The left side door of a saw's enclosure shuts on a frame with a gasket. A post and a top rail form two sides of that frame, and this part adds the other two.
- Widths count outward from the partition beside the doorway, heights from the machine base's top.
- The post's inner face is at 428 mm and the rail's underside at 1588 mm. Their front faces lie in one plane, which this part continues.
- The gasket is 20 mm wide. It runs upright from 55 to 75 mm, and level from 11 to 31 mm up.
- The shut door stands 3 mm before that plane and presses with about 5 N per metre of gasket.
- Wire reels 220 mm in diameter are changed through the opening.
- Coolant spray behind the door must not get out along the partition or the base.
- 60 a year.

A gasket seals best on a face without steps, so I make the upright and the threshold as one L, cut from a single 2 mm sheet of DC01. No joint crosses the gasket's path at the corner. The part is welded into the frame and powder-coated with it.

The upright is 80 mm wide, which carries the gasket with 5 mm to spare. The threshold is 31 mm high and ends level with the gasket's upper edge. Both are kept that narrow for the sake of the opening: 348 mm remain beside the post, ample for a 220 mm reel.

A 20 mm flange is bent back along the partition and another along the base. They stiffen the two narrow strips, and give broad faces that can be bedded in sealant against spray. The gasket's 5 N per metre hardly loads them. At the foot of the partition, flanges that ended with their bends would leave a hole 4 mm square, and spray could get out there. So both run on into that corner until they meet, and it is welded shut over their full depth of 20 mm. The weld is dressed flush before coating, as the flanges lie against the partition and the base.

The L's inner corner has a radius of 10 mm.

CAD program (build123d, mm):

```python
"""Side door stop left, seen from the front and drawn about the middle of its width and height: the partition is at x = 214, the base's top at y = -794, and the gasket lies on z = 0."""

import math
from build123d import *

SHEET = 2  # all panels; bends have this inside radius
HALF = 900
TOP = 2230
BASE_TOP = 600
ROOF_Z = TOP - SHEET
TUBE = 40
FRONT_POST_Y = HALF - SHEET - TUBE / 2
PORTAL_HALF = 470
ROOM_HALF = PORTAL_HALF - TUBE
SIDE_STOP_Y = (ROOM_HALF, FRONT_POST_Y - TUBE / 2)
SIDE_STOP_Z = (BASE_TOP, ROOF_Z - TUBE)
Z = Vector(0, 0, 1)
CUT = Mode.SUBTRACT


def span(size):
    """From and to; a single number is a width about the middle."""
    return sorted(size) if isinstance(size, (tuple, list)) else (-size / 2, size / 2)


def length(ends):
    return abs(ends[1] - ends[0])


def block(x, y, z, r=0, along=Axis.Z, mode=Mode.ADD):
    """A box between the given faces, its edges along one axis rounded."""
    x, y, z = span(x), span(y), span(z)
    box = Solid.make_box(length(x), length(y), length(z), Plane((x[0], y[0], z[0])))
    add(box.fillet(r, box.edges().filter_by(along)) if r else box, mode=mode)


def folded(plane, line, reach, t=SHEET):
    """Sheet bent along the corners of its middle line, with an inside radius of one thickness."""
    corners, reach = [Vector(p) for p in line], span(reach)
    ways = [(b - a).normalized() for a, b in zip(corners, corners[1:])]
    turns = list(zip(ways[:1] + ways, ways + ways[-1:]))
    mitres = [Z.cross(a + b) * (t / 2 / (1 + a.dot(b))) for a, b in turns]
    with BuildSketch(plane.offset(reach[0])) as section:
        Polygon(*[tuple(p - m)[:2] for p, m in zip(corners, mitres)], *[tuple(p + m)[:2] for p, m in zip(corners, mitres)][::-1], align=None)
        for p, m, (a, b) in list(zip(corners, mitres, turns))[1:-1]:
            inward = m * math.copysign(1, a.cross(b).Z)
            fillet(section.vertices().sort_by_distance(p + inward)[0], t)
            fillet(section.vertices().sort_by_distance(p - inward)[0], 2 * t)
    extrude(section.sketch, length(reach), dir=plane.z_dir)


def pan(w, h, deep, edges="LRTB", inset=0, t=SHEET):
    """A panel with its outer face on z = 0 and flanges folded to -z at its left, right, top or bottom edge."""
    x = (-w / 2 + 2 * t * ("L" in edges), w / 2 - 2 * t * ("R" in edges))
    y = (-h / 2 + 2 * t * ("B" in edges), h / 2 - 2 * t * ("T" in edges))
    block(x, y, (-t, 0))
    for edge in edges:
        sign = 1 if edge in "RT" else -1
        plane, size, reach = (Plane.XZ, w, (inset - y[1], -inset - y[0])) if edge in "LR" else (Plane.YZ, h, (x[0] + inset, x[1] - inset))
        rim = sign * (size - t) / 2
        folded(plane, [(rim - sign * 3 * t, -t / 2), (rim, -t / 2), (rim, -deep)], reach, t)


def side_door_stop(s):
    """An upright beside the partition and a threshold, which complete the frame that a side door shuts on."""
    wide, high = length(SIDE_STOP_Y), length(SIDE_STOP_Z)
    pan(wide, high, 20, "RB" if s < 0 else "LB")
    side, foot, bend = -s * wide / 2, -high / 2, 2 * SHEET
    block((side, side + s * bend), (foot, foot + bend), (-20, 0))  # the flanges meet at the partition's foot, and the corner is welded shut
    block((side + s * SHEET, side + s * bend), (foot + SHEET, foot + bend), (-20, -SHEET), mode=CUT)
    block((s * (80 - wide / 2), s * wide), (31 - high / 2, high), 10, 10, mode=CUT)


with BuildPart() as part:
    side_door_stop(-1)

result = part.part
```
